A control box of 300 × 300 mm hangs beside the alternator of a generator set, on two upright posts that stand on a skid rail; this is the post at the box's front corner. Take as datum the vertical edge where the box's back meets its front side: the rail's top lies 176 mm below the box's floor and reaches 36 mm outward from the plane of the back, and the back has two holes for M6, 22 mm in from the edge and 40 and 260 mm above the floor of the box. Box and contents weigh about 10 kg, shared by both posts, and a jolt of 4 g can act toward or away from the alternator; the place is dusty and roofed, and 400 posts are needed a year.

An angle fits round the box's corner: one leg lies behind the back and takes the bolts, the other runs along the side. I use rolled 40 × 40 × 5 mm angle in S235, sawn to 476 mm, so that it ends level with the box's roof. Sawing and two drilled holes are all the cutting.

The side leg gives the post its depth in the direction in which the box would rock. In a 4 g jolt each post takes 4 × 5 × 9.81 = 196 N at the box's middle, 326 mm above the rail. With a section modulus of about 1970 mm³ that is 196 × 326 / 1970 = 32 MPa at the foot.

The side leg stands 0.5 mm off the box, and the back leg 6 mm behind it, with a 6 mm spacer on each bolt between leg and box. Rolled angle of this size has a radius of 6 mm in its inside corner; without spacers the box's square edge would ride on it and stop 6 − √(6² − 5.5²) = 3.6 mm short of the back leg. With them the edge stays clear of the radius, and the box slips in without force. The holes are 6.6 mm, 216 and 436 mm above the foot. The leg's outer edge stays 7 mm inside the rail's edge. The foot is welded to the rail, and the post is painted.

This asks something of three neighbours. The rear post's designer sets that post 6 mm behind the box too. The box's designer adds the four spacers and takes M6 × 35 bolts, as M6 × 30 would not reach through their nuts. The wiring's designer leads the battery feed's conduit 6 mm nearer the alternator where it passes close behind this post's free edge, about 100 mm above the rail, so that it doesn't chafe there.

The model, in build123d:

```python
"""Front post. The origin is at its foot, in the angle's inside corner: 176 mm below the box's floor, 0.5 mm forward of the box's edge and 6 mm behind its back.
x points forward, y from the box toward the alternator, and z up."""

from build123d import *

CUT = Mode.SUBTRACT
FORE = (1, 0, 0)
FAR = (0, 1, 0)
UP = (0, 0, 1)
WAY = {"x": FORE, "y": FAR, "z": UP}
CLEAR = {3: 3.4, 4: 4.5, 5: 5.5, 6: 6.6, 8: 9, 10: 11, 12: 13.5}
RAIL_TOP = 165
POST_W, POST_T, POST_L, POST_R = 40, 5, 476, 6  # the last is the rolled section's root radius; spacers as thick keep the box clear of it
BOX_Z = 491
BOX_HALF = 150
BOX_SCREW_X, BOX_SCREW_Z = 128, 110
POST_X = BOX_HALF + 0.5
POST_HOLE_X, POST_HOLE_Z = POST_X - BOX_SCREW_X, [BOX_Z - RAIL_TOP + z for z in (-BOX_SCREW_Z, BOX_SCREW_Z)]


def outline(*corners):
    """A polygon; a corner's third number is its radius, or its chamfer if negative."""
    with BuildSketch() as s:
        Polygon(*[c[:2] for c in corners], align=None)
        for u, v, size in [c for c in corners if len(c) > 2]:
            (fillet if size > 0 else chamfer)(s.vertices().sort_by_distance((u, v, 0))[0], abs(size))
    return s.sketch


def circles(d, places=((0, 0),), bore=0):
    with BuildSketch() as s:
        with Locations(*places):
            Circle(d / 2)
            if bore:
                Circle(bore / 2, mode=CUT)
    return s.sketch


def pad(sketch, axis, span, mode=Mode.ADD, draft=0):
    start = {"x": Plane.YZ.offset(span[0]), "y": Plane.XZ.offset(-span[0]), "z": Plane.XY.offset(span[0])}[axis]
    extrude(start * sketch, amount=span[1] - span[0], dir=WAY[axis], taper=draft, mode=mode)


def drill(d, axis, span, places=((0, 0),)):
    pad(circles(d, places), axis, span, CUT)


side = 1

leg = POST_W - POST_T
corners = [(POST_T, POST_T), (-leg, POST_T), (-leg, 0), (0, 0, POST_R), (0, -leg), (POST_T, -leg)]  # without the toes' radii
with BuildPart() as p:
    pad(outline(*[(side * x, y, *r) for x, y, *r in corners]), "z", (0, POST_L))
    drill(CLEAR[6], "y", (0, POST_T), [(-side * POST_HOLE_X, z) for z in POST_HOLE_Z])

result = p.part
```
